Twenty suction cups hang under a palletizing gripper and hold cartons by their tops. Design the cup; Z 0 is the carton face with the cup free.

- It hangs on a fixed fitting: a flange 19 mm across with its underside at Z 23.5, a stem 10 mm across down to Z 18.5, and a barb 13 mm across down to Z 16. Air passes through the middle.
- It must go on and come off by hand from below.
- Pull: up to 48 N at 30% vacuum, with 7.5 N sideways. Vacuum may reach 60%.
- It must give at least 10 mm in height for uneven cartons, and must not shut off its own air when collapsed.
- The nearest cup centre is 54 mm away.
- Dusty board, 5 to 40 °C.
- 10,000 a year, plus spares.

Holding 48 N at 30% vacuum needs 1,600 mm², a seal 45 mm across. I make the lip 50 mm, which seals on about 48 mm and holds 54 N, and leaves 4 mm to the next cup.

The cup misses the sideways load at 30% vacuum. Under the 48 N pull only 6 N still presses the lip to the board, and at a friction of about 0.5 that holds 3 N of the 7.5 N. Holding both takes 63 N, so a lip of about 54 mm, which would touch the next cup. No round lip that fits between its neighbours meets this need, so the lead engineer must choose before the mould is made:

- The gripper reaches 40% vacuum before it moves a full load, and keeps it during the move. The cup then holds 72 N, and the 24 N left on the lip holds 12 N sideways.
- The cup centres move out to 58 mm, and the lip grows to 54 mm. It then seals on about 52 mm and holds 64 N at 30% vacuum, which leaves 16 N on the lip and just holds the 7.5 N.

I would take the first, which leaves cup and plate as they are, but it gives up the full load at 30%.

Silicone is soft enough to follow creased board and to stretch over the barb. A bellows with a 1.2 mm wall gives the travel. The part is moulded, with two slides forming the outside. The inside is 46.4 mm at the fold and 32.4 mm at the throat, so the cup has to stretch as it strips off its core, which silicone allows.

Six ribs, 3 mm wide, hang inside the crown down to Z 12. The carton meets them after 12 mm of travel, and air still flows between them.

The neck is thick, 23 mm outside. Its bore is 9.5 mm on the 10 mm stem, so it grips and seals, and a 13 mm recess below takes the barb.

The model, in FreeCAD:

```python
"""Cup."""

import math
import FreeCAD as App
import Part
from FreeCAD import Vector

CUP_DROP = 26
LIP_D, LIP_EDGE = 50, 0.5
FOLD_D, FOLD_Z, FOLD_R = 48.8, 7.9, 2.6
THROAT_D, THROAT_Z, THROAT_R = 32.4, 3.9, 0.5
NECK_D, NECK_Z = 23, 16.3
CUP_WALL = 1.2
CUP_RIBS, CUP_RIB_W, CUP_RIB_FROM, CUP_RIB_TO, CUP_RIB_Z = 6, 3, 7, 14, 12
FLANGE_T = 2.5
STEM_D = 10
STEM_L = 5
BARB_D = 13
CUP_STRETCH = 0.5  # the neck's bore is so much under the stem


def tangent_point(point, centre, radius, side):
    """Where a line from the point touches the circle."""
    dx, dz = point[0] - centre[0], point[1] - centre[1]
    angle = math.atan2(dz, dx) + side * math.acos(radius / math.hypot(dx, dz))
    return (centre[0] + radius * math.cos(angle), centre[1] + radius * math.sin(angle))


def cross_tangent(a, ra, b, rb):
    """The ends of the line that runs from under circle a to over circle b."""
    reach = tangent_point(b, a, ra + rb, 1)
    way = [(p - q) / (ra + rb) for p, q in zip(reach, a)]
    return tuple(p + ra * w for p, w in zip(a, way)), tuple(p - rb * w for p, w in zip(b, way))


NECK_TOP = CUP_DROP - FLANGE_T
BARB_Z = NECK_TOP - STEM_L


def polyline(*points):
    """Straight edges through points given as (radius, height)."""
    points = [Vector(r, 0, z) for r, z in points]
    return [Part.LineSegment(p, q).toShape() for p, q in zip(points, points[1:])]


def arc(*points):
    """An arc through three points given as (radius, height)."""
    return Part.Arc(*[Vector(r, 0, z) for r, z in points]).toShape()


def cup_profile():
    """Half the section of a bellows of one and a half folds, as (radius, height)."""
    fold = (FOLD_D / 2 - FOLD_R, FOLD_Z)
    throat = (THROAT_D / 2 + CUP_WALL + THROAT_R, THROAT_Z)
    neck, lip = (NECK_D / 2, NECK_Z), (LIP_D / 2, LIP_EDGE)
    crown, sole = (NECK_D / 2 - 1, NECK_Z - CUP_WALL + 0.3), (LIP_D / 2 - 0.6, 0)
    bore = (STEM_D - CUP_STRETCH) / 2

    def skin(start, end, bulge, waist):
        out, back = cross_tangent(fold, bulge, throat, waist)
        first = tangent_point(start, fold, bulge, -1)
        last = tangent_point(end, throat, waist, -1)
        return [
            *polyline(start, first),
            arc(first, (fold[0] + bulge, FOLD_Z), out),
            *polyline(out, back),
            arc(back, (throat[0] - waist, THROAT_Z), last),
            *polyline(last, end),
        ]

    edges = skin(neck, lip, FOLD_R, THROAT_R)
    edges += polyline(lip, (LIP_D / 2, 0), sole)
    edges += reversed(skin(crown, sole, FOLD_R - CUP_WALL, THROAT_R + CUP_WALL))
    edges += polyline(crown, (BARB_D / 2, crown[1]), (BARB_D / 2, BARB_Z), (bore, BARB_Z), (bore, NECK_TOP), (NECK_D / 2, NECK_TOP), neck)
    return Part.Face(Part.Wire(edges))


def make_rib():
    """One rib along +x, with round ends."""
    r = CUP_RIB_W / 2
    x1, x2, z = CUP_RIB_FROM + r, CUP_RIB_TO - r, CUP_RIB_Z
    slot = Part.Wire([
        Part.LineSegment(Vector(x1, -r, z), Vector(x2, -r, z)).toShape(),
        Part.Arc(Vector(x2, -r, z), Vector(CUP_RIB_TO, 0, z), Vector(x2, r, z)).toShape(),
        Part.LineSegment(Vector(x2, r, z), Vector(x1, r, z)).toShape(),
        Part.Arc(Vector(x1, r, z), Vector(CUP_RIB_FROM, 0, z), Vector(x1, -r, z)).toShape(),
    ])
    return Part.Face(slot).extrude(Vector(0, 0, NECK_Z - CUP_RIB_Z))


def make_cup():
    axis = Vector(0, 0, 1)
    cup = cup_profile().revolve(Vector(0, 0, 0), axis, 360)
    # ribs keep a collapsed cup from sealing on itself
    rib = make_rib()
    cone = Part.makeCone(FOLD_D / 2, (NECK_D - CUP_WALL) / 2, NECK_Z - FOLD_Z, Vector(0, 0, FOLD_Z))
    ribs = [rib.rotated(Vector(0, 0, 0), axis, 90 + i * 360 / CUP_RIBS).common(cone) for i in range(CUP_RIBS)]
    return cup.fuse(ribs).removeSplitter()


result = make_cup()
Part.show(result)
```
